Between a servo motor's warm rear bracket and its encoder cover goes a spacer that slows the heat, keeps both joints tight to IP67 and carries a circuit board. Taking the cover joint as zero and the motor side as positive, the bracket joint is at 9 mm; both neighbours have 77 mm seats 3.5 mm deep with O-ring walls of 79.1 mm over the first 2 mm for 76.5 x 1.5 mm rings, a rim 83 mm round with lugs 87 mm across their flat ends, and four M3 screws clamping through at (24.5, -40) and its quarter turns. On a 46 mm circle the bracket offers M3 bosses at 45, 180 and 315 degrees and a 4 mm peg hole at 135 degrees, all ending at 2.5 mm, while two 7 mm encoder bosses at 90 and 270 degrees and a 16 mm shaft must pass through; the 65 mm board lies at -12 mm on three 2.9 x 9.5 mm tapping screws 27 mm from the axis. Yearly need: 20,000.

Plastic conducts far less heat than aluminium, and one moulding can hold every feature here. I use PBT with 30% glass for stiffness.

A tongue on each face, 76.95 mm across and 3.3 mm high, centres the neighbour and carries its O-ring. Moulded diameters vary, so the limit is all downward: up to 0.33 mm smaller, never too large for the seat.

A 2.5 mm web closes the middle and rests on the bracket's bosses. It has three screw holes and a 3.9 mm peg, so the plate stays put while the cover is off. Wider holes let the encoder bosses and the shaft through without touching.

Plastic creeps under a screw. The four cover-screw holes are therefore sized for 4.2 mm steel sleeves that take the clamp load. They are drafted from both faces, so they grip the sleeves by 0.08 mm in the middle. The lugs beside them are cored out, which leaves about 1.5 mm round the sleeves, at the flat ends and on the side by the screw, 3.2 mm toward the bore and 3.5 mm on the side away from the screw.

Three posts 12 mm high carry the board. They stand at 0, 120 and 230 degrees, so it fits only one way.

The part in build123d (millimetres):

```python
"""Intermediate plate."""

from functools import cache
from math import cos, radians, sin, tan
from build123d import *

PLATE_LEN = 9
DRAFT = 1  # default of drafted(); this plate uses MOULD_DRAFT instead
CORE_DRAFT = 2
MOULD_DRAFT = 0.5
LEAD_IN = 0.5
CLEARANCE = {2.5: 2.9, 3: 3.4, 4: 4.5, 5: 5.5}
SIDES = (0, 90, 180, 270)
NECK_D = 16
REAR_STUD = (7, 46)  # the bracket's bosses: diameter, and their circle
PLATE_SCREW_ANGLES = (45, 180, 315)
PLATE_PEG_ANGLE = 135
ENCODER_SCREW_ANGLES = (90, 270)
STUD_PEG_HOLE = (4, 6)
SKIRT_D = 83
LUG_X = (12.5, 28)
LUG_Y = -43.5
LUG_R = (1.5, 3)
LUG_BLEND_R = (1.5, 6)
COVER_TIE = (24.5, -40)
COVER_SCREW = (3, 22)  # thread size and length
LIMITER = (CLEARANCE[COVER_SCREW[0]], 4.2)  # steel sleeves take the cover screws' load through the plate
LUG_WALL = 1.5  # round each sleeve, and from the pocket to the lug's flat end and to its side by the screw
LUG_POCKET_R = 40.2
TONGUE_SEAT_D = 77
TONGUE_D = TONGUE_SEAT_D - 0.05  # at its largest
TONGUE_H = 3.3
PLATE_BORE = 74
WEB_T = 2.5
PLATE_SCREW = (3, 8)  # the plate's own screws
PLATE_PEG = (STUD_PEG_HOLE[0] - 0.1, 4)  # clocks it
POST_R = 27
POST_ANGLES = (0, 120, 230)  # uneven, so that the board goes on one way only
POST_D = 6.4
POST_H = 12
POST_HOLE = 2.4


def turned(point, angle):
    """A point turned about the axis."""
    x, y, a = *point, radians(angle)
    return x * cos(a) - y * sin(a), x * sin(a) + y * cos(a)


def around(point, angles=SIDES):
    return [turned(point, a) for a in angles]


def section(points):
    """Half section of a round shape, from (diameter, z) points."""
    with BuildSketch(Plane.XZ) as half:
        with BuildLine():
            Polyline([(d / 2, z) for d, z in points], close=True)
        make_face()
    return half.sketch


def patch(x0, x1, y0, y1, r=0):
    with BuildSketch() as outline:
        with Locations(((x0 + x1) / 2, (y0 + y1) / 2)):
            RectangleRounded(abs(x1 - x0), abs(y1 - y0), r) if r else Rectangle(abs(x1 - x0), abs(y1 - y0))
    return outline.sketch


def drafted(outline, z, height, angle=DRAFT):
    """The outline at z, drawn up or down by height, and narrowing by the draft angle."""
    face = outline.face()
    prism = Solid.extrude_taper(face if face.normal_at().Z > 0 else -face, (0, 0, abs(height)), angle)
    return (prism if height > 0 else prism.mirror(Plane.XY)).moved(Location((0, 0, z)))


def flare(length, angle):
    """What a diameter gains over a length of draft."""
    return 2 * length * tan(radians(angle))


def pin(d, z, height, angle=CORE_DRAFT):
    """A core pin or boss: d across at z, narrowing toward z + height."""
    with BuildPart() as cone:
        revolve(section([(0, z), (d, z), (d - flare(abs(height), angle), z + height), (0, z + height)]), Axis.Z)
    return cone.part


def peg(d, z, height, lead):
    """A straight peg from z toward z + height, with a lead-in at its end."""
    end = z + height
    with BuildPart() as part:
        revolve(section([(0, z), (d, z), (d, end - lead * height / abs(height)), (d - 2 * lead, end), (0, end)]), Axis.Z)
    return part.part


def level(part, z):
    """The edges that lie at one height."""
    return ShapeList(e for e in part.edges() if abs(e.bounding_box().min.Z - z) < 1e-3 and abs(e.bounding_box().max.Z - z) < 1e-3)


PLATE_STUDS = around((REAR_STUD[1] / 2, 0), PLATE_SCREW_ANGLES)
PEG_STUD = turned((REAR_STUD[1] / 2, 0), PLATE_PEG_ANGLE)
ENCODER_STUDS = around((REAR_STUD[1] / 2, 0), ENCODER_SCREW_ANGLES)


@cache
def lugged_outline():
    """Shared by the rear bracket's skirt, the intermediate plate and the cover's flange."""
    (x0, x1), (r0, r1), (b0, b1), r = LUG_X, LUG_R, LUG_BLEND_R, SKIRT_D / 2
    blends = [Vector(x, -((r + b) ** 2 - x ** 2) ** 0.5) for x, b in ((x0 - b0, b0), (x1 + b1, b1))]  # their centres
    start, end = (centre.normalized() * r for centre in blends)
    with BuildLine() as quarter:
        RadiusArc(start, (x0, blends[0].Y), b0)
        FilletPolyline((x0, blends[0].Y), (x0, LUG_Y), (x1, LUG_Y), (x1, blends[1].Y), radius=(r0, r1))
        RadiusArc((x1, blends[1].Y), end, b1)
        RadiusArc(end, start.rotate(Axis.Z, 90), -r)
    with BuildSketch() as outline:
        make_face([edge.rotate(Axis.Z, a) for a in SIDES for edge in quarter.edges()])
    return outline.sketch


POSTS = around((POST_R, 0), POST_ANGLES)
WEB_HOLES = [((0, 0), NECK_D + 1), *((at, REAR_STUD[0] + 1) for at in ENCODER_STUDS), *((at, CLEARANCE[PLATE_SCREW[0]]) for at in PLATE_STUDS)]


@cache
def lug_pocket():
    """Cores out the plate's lug, between rim and screw hole."""
    with BuildSketch() as outline:
        add(patch(LUG_X[0] + LUG_WALL + 2, LUG_X[1] - LUG_WALL, LUG_Y + LUG_WALL, -LUG_X[1] - 4))
        Circle(LUG_POCKET_R, mode=Mode.SUBTRACT)
        with Locations(COVER_TIE):
            Circle(LIMITER[1] / 2 + LUG_WALL, mode=Mode.SUBTRACT)
        fillet(outline.vertices().sort_by_distance((*COVER_TIE, 0))[:2], 0.6)
    return drafted(outline.sketch, PLATE_LEN, WEB_T - PLATE_LEN - 0.5, MOULD_DRAFT)


bore, inner = PLATE_BORE, PLATE_BORE + flare(PLATE_LEN, MOULD_DRAFT)
with BuildPart() as plate:
    add(drafted(lugged_outline(), PLATE_LEN, -PLATE_LEN, MOULD_DRAFT))
    for face, way in ((0, -1), (PLATE_LEN, 1)):  # tongues that pilot the neighbours and carry the O-rings
        end, tip = face + way * TONGUE_H, TONGUE_D - flare(TONGUE_H, MOULD_DRAFT)
        revolve(section([(0, face), (TONGUE_D, face), (tip, end - way * 0.3), (tip - 0.6, end), (0, end)]), Axis.Z)
    add(pin(inner, PLATE_LEN + TONGUE_H, WEB_T - PLATE_LEN - TONGUE_H, 1), mode=Mode.SUBTRACT)
    add(pin(bore, -TONGUE_H, TONGUE_H, 1), mode=Mode.SUBTRACT)
    fillet(level(plate.part, WEB_T), 1)
    for at, d in WEB_HOLES:  # for the shaft, the encoder's bosses and the plate's own screws
        with Locations(at):
            add(pin(d + flare(WEB_T, CORE_DRAFT), WEB_T, -WEB_T), mode=Mode.SUBTRACT)
    with Locations(PEG_STUD):
        add(peg(PLATE_PEG[0], WEB_T, PLATE_PEG[1], LEAD_IN))
    with Locations(POSTS):  # posts for the encoder board
        add(pin(POST_D, 0, -POST_H, 1))
        add(pin(POST_HOLE + 0.1, -POST_H, POST_H - 0.5, MOULD_DRAFT), mode=Mode.SUBTRACT)
    with Locations(around(COVER_TIE)):
        # the limiters' holes are drafted from both faces, and so grip by 0.08 in the middle
        add([pin(LIMITER[1], face, PLATE_LEN / 2 - face, MOULD_DRAFT) for face in (0, PLATE_LEN)], mode=Mode.SUBTRACT)
    with PolarLocations(0, 4):
        add(lug_pocket(), mode=Mode.SUBTRACT)

result = plate.part
```
